Input shaft of a gearbox, driven at 1,400 rpm and 3.75 N m, both ways. Measure along its axis from the mesh, motor side positive.

1. It drives a bronze wheel of 80 teeth, 62 mm between axes: one right-hand start, lead 3.93, pressure angle 14.5 degrees, pitch diameter 23.9. Sliding speed 1.75 m/s, thrust 3.4 kN either way.
2. Bearings: 35 bore from 49 to 63, and 20 bore from -43 to -58, held by an M20 x 1 nut 8 mm wide. Both are angular-contact, back to back on shoulders of the housing, and the nut sets 0.08 mm of end play. Nothing may pass -70.
3. The motor's shaft, 19 x 40 with a 6 mm key, enters from a plane at 102 and must slide in freely. The motor's spigot sits in a recess of the flange, 130 mm across, from 98 to 102.
4. A 40 mm seal runs between 91 and 98, pushed on from the motor end.
5. The wheel is already in place: the shaft is screwed in past it from the motor side.

Item 5 sets the order of diameters: everything beyond the thread must pass the wheel's teeth. The thread root is 20.8 mm, so the 20 mm far journal and its M20 thread slip through. The larger diameters all lie toward the motor: a 26 mm thread tip, a 35 mm seat, then a 40 mm socket whose shoulder at 63 pushes on the bearing.

The socket's floor is at 58, clear of the motor shaft's end at 62. A groove 27 mm across and 3 mm wide gives the keyway slotting tool its run-out, and leaves a 4 mm wall under the bearing seat. A wider mouth, 24 mm across with a notch, leads shaft and key in. The end is tapered for the seal's lip. It reaches 101.5, which is 3.5 mm into the flange's recess, so the motor's spigot must be a ring, open by clearly more than the socket's 40 mm. A solid spigot would strike the turning socket: check the motor for this before it is ordered.

I turn it from 31CrMoV9 bar. Nitriding gives the hard flank that bronze needs and, without a quench, little distortion, so the thread is cut to size first and polished afterwards. Journals and socket are ground.

The model, in CadQuery:

```python
"""Worm shaft. Along z from the mesh. The thread is finish-cut, nitrided without a quench and polished to Ra 0.4, in place of being ground."""

from math import cos, pi, radians, tan
import cadquery as cq

THRUST_BEARING = (35, 62, 14)
FAR_BEARING = (20, 52, 15)
THRUST_X = 49
FAR_X = -43
LOCK_NUT, LOCK_PITCH = (20, 32, 8), 1
FAR_JOURNAL = (FAR_X - FAR_BEARING[2] + 2 * LOCK_PITCH, FAR_X + 2)
NOSE_H, NOSE_L = 1, 2.5  # lead-in for a seal's lip on a shaft's end
TIGHT = 0.01  # on the bearing journals: k6
MODULE = 1.25
PRESSURE = 14.5
HELIX = 3
LEAD = pi * MODULE / cos(radians(HELIX))
WORM_D, WORM_ROOT, WORM_L, WORM_GAP = 26, 20.8, 36, 1.5  # tip (a short addendum), root, length, flat in the root
SOCKET_D, SOCKET_END, SOCKET_FLOOR = 40, 101.5, 58  # it stands in the recess: the motor's spigot must be a ring
SOCKET_BORE, SOCKET_KEY = 19, (6, 2.8)
SOCKET_FIT = SOCKET_BORE + 0.02  # F7, so that the motor's shaft slides
MOUTH_D, MOUTH_L, NOTCH_CORNER = 24, 3, 1.7  # a wider mouth with a notch leads shaft and key in
ROOM_D, ROOM_W = 27, 3  # the slotting tool's run-out at the floor
WORM_END, WORM_CONE = -68, (32, 44)  # the far end stays under the root, so that it passes the wheel
KEY = (8, 3.3)


def turned(*profile):
    """A solid of revolution about z from its (radius, z) corners."""
    return cq.Workplane("XZ").polyline(profile).close().revolve(360, (0, 0, 0), (0, 1, 0))


def keyway(bore, key, start, stop, corner=0):
    """A hub keyway on +x; key is its width and depth."""
    slot = cq.Workplane("XY", origin=(0, 0, start)).box(bore / 2 + key[1], key[0], stop - start, centered=(False, True, False))
    return slot.edges("|Z").fillet(corner) if corner else slot


far, root, tip, seat, socket, bore, mouth = (d / 2 for d in (FAR_BEARING[0] + TIGHT, WORM_ROOT, WORM_D, THRUST_BEARING[0] + TIGHT, SOCKET_D, SOCKET_FIT, MOUTH_D))
room, shoulder, rise, step = SOCKET_FLOOR + ROOM_W, THRUST_X + THRUST_BEARING[2], tip - root, SOCKET_END - MOUTH_L
thread, (start, stop) = LOCK_NUT[0] / 2, FAR_JOURNAL
flank = (rise + 0.5) * tan(radians(PRESSURE))

# one turn of the groove
path = cq.Wire.makeHelix(LEAD, LEAD, root)
turn = (
    cq.Workplane("XZ")
    .polyline([(root + 0.01, -WORM_GAP / 2), (tip + 0.5, -WORM_GAP / 2 - flank), (tip + 0.5, WORM_GAP / 2 + flank), (root + 0.01, WORM_GAP / 2)])
    .close()
    .sweep(path, isFrenet=True)
)

worm = (
    turned((0, WORM_END), (thread - 0.7, WORM_END), (thread, WORM_END + 0.7), (thread, start), (far, start), (far, stop), (root - 0.05, stop + 1),
           (root - 0.05, -WORM_L / 2 - rise), (tip, -WORM_L / 2), (tip, WORM_L / 2), (root - 0.05, WORM_L / 2 + rise), (root - 0.05, WORM_CONE[0]), (seat, WORM_CONE[1]),
           (seat, shoulder), (socket, shoulder), (socket, SOCKET_END - NOSE_L), (socket - NOSE_H, SOCKET_END), (mouth, SOCKET_END), (mouth, step), (bore + 0.5, step),
           (bore, step - 0.5), (bore, room), (ROOM_D / 2, room), (ROOM_D / 2, SOCKET_FLOOR), (0, SOCKET_FLOOR))
    .cut(keyway(SOCKET_BORE, SOCKET_KEY, room - 1, SOCKET_END))
    .cut(keyway(MOUTH_D, KEY, step, SOCKET_END, NOTCH_CORNER))
)
turns = round(WORM_L / 2 / LEAD) + 1
for k in range(-turns, turns + 1):
    worm = worm.cut(turn.translate((0, 0, (k - 0.5) * LEAD)))

result = worm
```
